Two upright panels behind a pool ladder's in-pool flight need holding at the top against swimmers' knocks, and this brace ties them to a tread. Measured from the tread's rear edge at mid-height toward the pool wall, the panels are together 34 mm thick and, 17 mm below that level, fill the space from 66 to 191 mm; a window follows to 213 mm, then a bar to 233 mm. The brace must slide down over the panels from above, where a web only 4 mm thick crosses the window's line; the tread's underside is 21 mm below mid-height, its rear face slopes 8°, and it takes two 4.8 mm tapping screws from below, 22 mm in from the edge, 55 mm either side of centre and tilted 8°. It lives in pool water, and 20,000 are needed a year.

The brace is a flat collar, blown in HDPE, 36 mm thick and tilted 8° to lie against the tread's sloping face.

Its eye is 35 mm wide, 0.5 mm clear of the panels on each side, and holds both of them upright. The nose closes round the panels inside their window: it is 15 mm thick and fits the 22 mm opening. An 8 mm slit through the nose lets it pass the 4 mm web on the way down, so the collar needs no separate clasp.

It is 164 mm wide at the tread and narrows to 70 mm at the nose, since a sideways push on the panels bends it most at the tread. A tongue 38 mm long reaches under the tread, with its top cut level to lie flat against it; the mould's parting steps down there. The two screws are sunk 6 mm into its underside. An 8 mm hole floods the brace and a 3.5 mm vent lets air out.

The part in CadQuery (millimetres):

```python
"""Barrier brace, drawn flat: X runs from the tread toward the pool wall, Z up.

The origin lies on the tread's rear face, 17 below its mid-height and so 2.4 in from
its rear edge. In place the brace is tilted 8 degrees about Y, nose down.
"""

from math import cos, radians, tan
import cadquery as cq

WALL = 3.5  # mean wall of every blown piece, whose corners come out thinner
POOL = 1.8  # the melt rounds the inside corners
DRAFT = 2
GAP = 0.5
CLEAR = 5.2
NECK_D = 10.5
FLOOD, VENT = 8, 3.5  # water goes in below and air out above, through holes too small for a child's finger
WEB_T = 4
RISE, FIRST = 282, 298
LEVELS = [FIRST + RISE * k for k in range(4)]
TREAD_T = 42
TREAD_DRAFT = 8
PANEL_T = 34
BRACE_Z, BRACE_T, BRACE_W, BRACE_L, NOSE_W, NOSE_T, EYE_X = 845, 36, 164, 213, 70, 15, 46
TONGUE_L, BRACE_SCREW_X, BRACE_SCREW_Y, BRACE_SINK = 38, -19, 55, 6
UP = cq.Vector(0, 0, 1)
SIDES = (1, -1)


def slope_of(angle):
    return tan(radians(angle))


def rounded(points, radii, inset, z):
    """A counterclockwise polygon with a radius at each corner, drawn inset at level z."""
    corners = [cq.Vector(x, y, 0) for x, y in points]
    arcs = []
    for i, (corner, radius) in enumerate(zip(corners, radii)):
        before = UP.cross((corner - corners[i - 1]).normalized())
        after = UP.cross((corners[(i + 1) % len(corners)] - corner).normalized())
        side = 1 if before.cross(after).z > 0 else -1  # -1 at an inside corner
        centre = corner + (before + after) * (side * radius / (1 + before.dot(after)))
        reach = inset - side * radius
        arcs.append([centre + way * reach for way in (before, (before + after).normalized(), after)])

    outline = cq.Workplane("XY", origin=(0, 0, z)).moveTo(arcs[-1][2].x, arcs[-1][2].y)
    for start, middle, end in arcs:
        outline = outline.lineTo(start.x, start.y).threePointArc((middle.x, middle.y), (end.x, end.y))
    return outline.close().val()


def slab(points, radii, thick, radius, skin, slope=DRAFT):
    """A round-edged plate, drafted both ways from the parting plane."""
    height = thick / 2 - skin
    inset = skin / cos(radians(slope))
    sections = [
        rounded(points, radii, inset, 0),
        rounded(points, radii, inset + height * slope_of(slope), height),
    ]
    half = (
        cq.Workplane(obj=cq.Solid.makeLoft(sections, True))
        .faces(">Z")
        .edges()
        .fillet(max(radius - skin, POOL))
    )
    return half.union(half.mirror("XY"))


def sink(x, y, d, skin, slope=15):
    """A cutter for a drafted recess in the lower face, starting 10 below it."""
    height = 10 + BRACE_SINK + skin
    radius = d / 2 + skin / cos(radians(slope)) + 10 * slope_of(slope)
    cone = cq.Workplane(
        obj=cq.Solid.makeCone(radius, radius - height * slope_of(slope), height, cq.Vector(x, y, -BRACE_T / 2 - 10))
    )
    return cone.faces(">Z").edges().fillet(skin) if skin else cone


def brace_rebate(skin):
    """It leaves the tongue that reaches under the third tread."""
    floor = (LEVELS[2] - TREAD_T / 2 - BRACE_Z) / cos(radians(TREAD_DRAFT))
    profile = (
        cq.Workplane("XZ")
        .polyline([
            (-2 * TONGUE_L, floor - 2 * TONGUE_L * slope_of(TREAD_DRAFT)),
            (0, floor),
            (1, BRACE_T),
            (-2 * TONGUE_L, BRACE_T),
        ])
        .close()
    )
    if skin:
        profile = profile.offset2D(skin, "intersection")
    return profile.extrude(BRACE_W, both=True).edges("|Y").fillet(1 + skin)


def barrier_brace_form(skin):
    eye, slit, hook = PANEL_T / 2 + GAP, WEB_T / 2 + 2, BRACE_L - NOSE_T
    half = [
        (-TONGUE_L, -BRACE_W / 2),
        (6, -BRACE_W / 2),
        (BRACE_L, -NOSE_W / 2),
        (BRACE_L, -slit),
        (hook, -slit),
        (hook, -eye),
        (EYE_X, -eye),
    ]
    radii = [12, 20, 26, 7, 7, 3, 14]
    points = half + [(x, -y) for x, y in half[::-1]]
    brace = slab(points, radii + radii[::-1], BRACE_T, 6, skin).cut(brace_rebate(skin))
    for y in SIDES:
        brace = brace.cut(sink(BRACE_SCREW_X, y * BRACE_SCREW_Y, 16, skin))
    return brace


BARRIER_BRACE_HOLES = [*[((BRACE_SCREW_X, y * BRACE_SCREW_Y, BRACE_SINK - BRACE_T / 2), (0, 0, 1), CLEAR, 8) for y in SIDES],
                       ((0, 0, BRACE_T / 2 - 7), (1, 0, 0), VENT, 7), ((16, BRACE_W / 2, 0), (0, -1, 0), FLOOD, 10)]

outside, room = barrier_brace_form(0), barrier_brace_form(WALL)
at, way = BARRIER_BRACE_HOLES[-1][:2]
stub = cq.Solid.makeCylinder(NECK_D / 2, 4, cq.Vector(*at), cq.Vector(*way))

result = outside.union(cq.Workplane(obj=stub)).cut(room)
for at, way, d, depth in BARRIER_BRACE_HOLES:
    start = cq.Vector(*at) - cq.Vector(*way) * 2
    result = result.cut(cq.Workplane(obj=cq.Solid.makeCylinder(d / 2, depth + 2, start, cq.Vector(*way))))
```
